- Job: carry the beam structure of a take-out robot above a press's platen. One per robot, 40 a year.
- Datum: centre of the foot plate's top face; x toward the press's clamp, y across the press, z up.
- Below: foot plate, x ±115, y ±200 mm. Six M16 cap screws, heads 24 mm across, are driven from above at x 0 and ±85, y ±178.
- Above: head plate, underside level at z = 272, x 20 to 196, y −200 to 280. M12 screws are driven from below at x 67 and 123, y ±178 and 245.
- Standing load: 1.9 kN, with a 2 kN m moment about x and 0.5 kN m about y.
- Overrun of an axis into its end stop: 7 kN horizontally along x or y, 800 mm above the datum, with up to 12 kN m about z. The vertical axis gives 7 kN up or down instead, as far out as x 955, y −1755.
- Both plates are steel and are faced after joining.

The head plate sits well forward of the foot, so the pedestal has to lean. A 20° lean carries its centre 99 mm toward the clamp over the 272 mm height.

I take a 150 x 300 x 6 mm rectangular tube in S235, which welds to both plates. Its long side lies across the press. At ±150 mm it stays clear of the screws at ±178, so a key reaches them from above and below.

A horizontal overrun gives 7 kN × 0.8 m = 5.6 kN m. With both standing moments, the stress at the worst corner is about 20 MPa for an overrun across the press and 27 MPa for one along it; the twist about z adds up to 24 MPa of shear. A downward overrun of the vertical axis is the hardest case: with the standing moments it gives 7 kN × 1.755 m + 2 = 14.3 kN m about x and 7 kN × 0.945 m + 0.5 = 7.1 kN m about y, or about 61 MPa at the worst corner. That is a quarter of the steel's 235 MPa yield. Strength is ample; the large section is there for stiffness.

Sawing is the only forming step: two parallel mitres, 289.5 mm apart along the tube. Cut at 20°, the 150 mm side becomes 160 mm long at the plates, which leaves at least 7 mm of head plate beside it for the weld.

The model, in build123d:

```python
"""Pedestal. A rectangular hollow section, mitred at both ends.

The origin is the middle of the lower cut, which stands at x = 10 from the brief's datum.
z runs along the tube: in place, the part is turned 20 degrees about y, its top toward +x.
"""

from math import cos, radians, sin
from build123d import *

PEDESTAL = (150, 300)
PEDESTAL_WALL = 6
PEDESTAL_CORNER = 9
PEDESTAL_HEIGHT = 272
PEDESTAL_LEAN = 20
PEDESTAL_LENGTH = PEDESTAL_HEIGHT / cos(radians(PEDESTAL_LEAN))

with BuildPart() as pedestal:
    with BuildSketch(Plane.XY.offset(-PEDESTAL[0])):
        RectangleRounded(*PEDESTAL, PEDESTAL_CORNER)
        RectangleRounded(*(side - 2 * PEDESTAL_WALL for side in PEDESTAL), PEDESTAL_CORNER - PEDESTAL_WALL, mode=Mode.SUBTRACT)
    extrude(amount=PEDESTAL_LENGTH + 2 * PEDESTAL[0])
    level = (-sin(radians(PEDESTAL_LEAN)), 0, cos(radians(PEDESTAL_LEAN)))
    split(bisect_by=Plane((0, 0, 0), z_dir=level), keep=Keep.TOP)
    split(bisect_by=Plane((0, 0, PEDESTAL_LENGTH), z_dir=level), keep=Keep.BOTTOM)

result = pedestal.part
```
